- Two of these panels stand across a robot's beam and carry an electronics shelf between them.
- Datum: the line of two M4 threads in a cross bar's side, 20 mm to each side of the beam's middle. The bar reaches 6 mm above and below that line.
- Shelf: its folded ends have 4.5 mm holes at the same spacing, 41 mm above the datum. Plugs on its circuit board reach 81 mm above the datum and should be sheltered from knocks.
- Leads up to 3.5 mm thick cross the panel within 20 mm of the middle, 14 to 23 mm above the datum.
- Rubber springs move past on both sides, 33 mm from the middle.
- Load: the shelf weighs about 0.4 kg, so 17 N at landing for the pair.
- Users want to see the wiring. Two a year.

The load is small and the wiring should stay visible, so clear acrylic does the job. It also insulates where live leads pass. A 6 mm sheet cut by laser needs no further work.

The panel is 58 mm wide, which leaves 4 mm to the springs on each side. It starts 8 mm below the datum and ends 89 mm above it, 8 mm over the plugs.

A slot 44 × 16 mm lets the leads through, from 12 to 28 mm above the datum. Its round ends have no corner where a crack could start, and the panel's own corners are rounded to 3 mm. Two strips 7 mm wide remain beside the slot. One panel's 8.5 N over their 84 mm² is only 0.1 MPa.

Four 4.5 mm holes take the M4 screws, two for the bar and two for the shelf. The clearance keeps the screws from wedging the acrylic apart.

The part in CadQuery (millimetres):

```python
"""Upright, drawn flat: y points up the panel, and the datum, the line of the bar's threads, is at y = -23."""

import cadquery as cq

TOP = -17
BAR_T = 12
FACE_SCREW_Y = 20
UPRIGHT_T, UPRIGHT_HALF, UPRIGHT_TOP, UPRIGHT_SLOT = 6, 29, 66, (44, 16, -3)
SHELF_Z = 30
SHELF_SCREW_DROP = 12
CLEARANCE = {3: 3.4, 4: 4.5, 5: 5.5, 6: 6.6}

UPRIGHT_HOLES = [(s * FACE_SCREW_Y, y) for y in (TOP - BAR_T / 2, SHELF_Z - SHELF_SCREW_DROP) for s in (-1, 1)]

upright = (
    cq.Workplane("XY", origin=(0, TOP - BAR_T - 2, 0))
    .box(2 * UPRIGHT_HALF, UPRIGHT_TOP - TOP + BAR_T + 2, UPRIGHT_T, centered=(True, False, False))
    .edges("|Z")
    .fillet(3)
    .faces(">Z")
    .workplane(origin=(0, 0, 0))
    .pushPoints([(0, UPRIGHT_SLOT[2])])
    .slot2D(*UPRIGHT_SLOT[:2])
    .cutThruAll()
    .pushPoints(UPRIGHT_HOLES)
    .hole(CLEARANCE[4])
)

result = upright
```
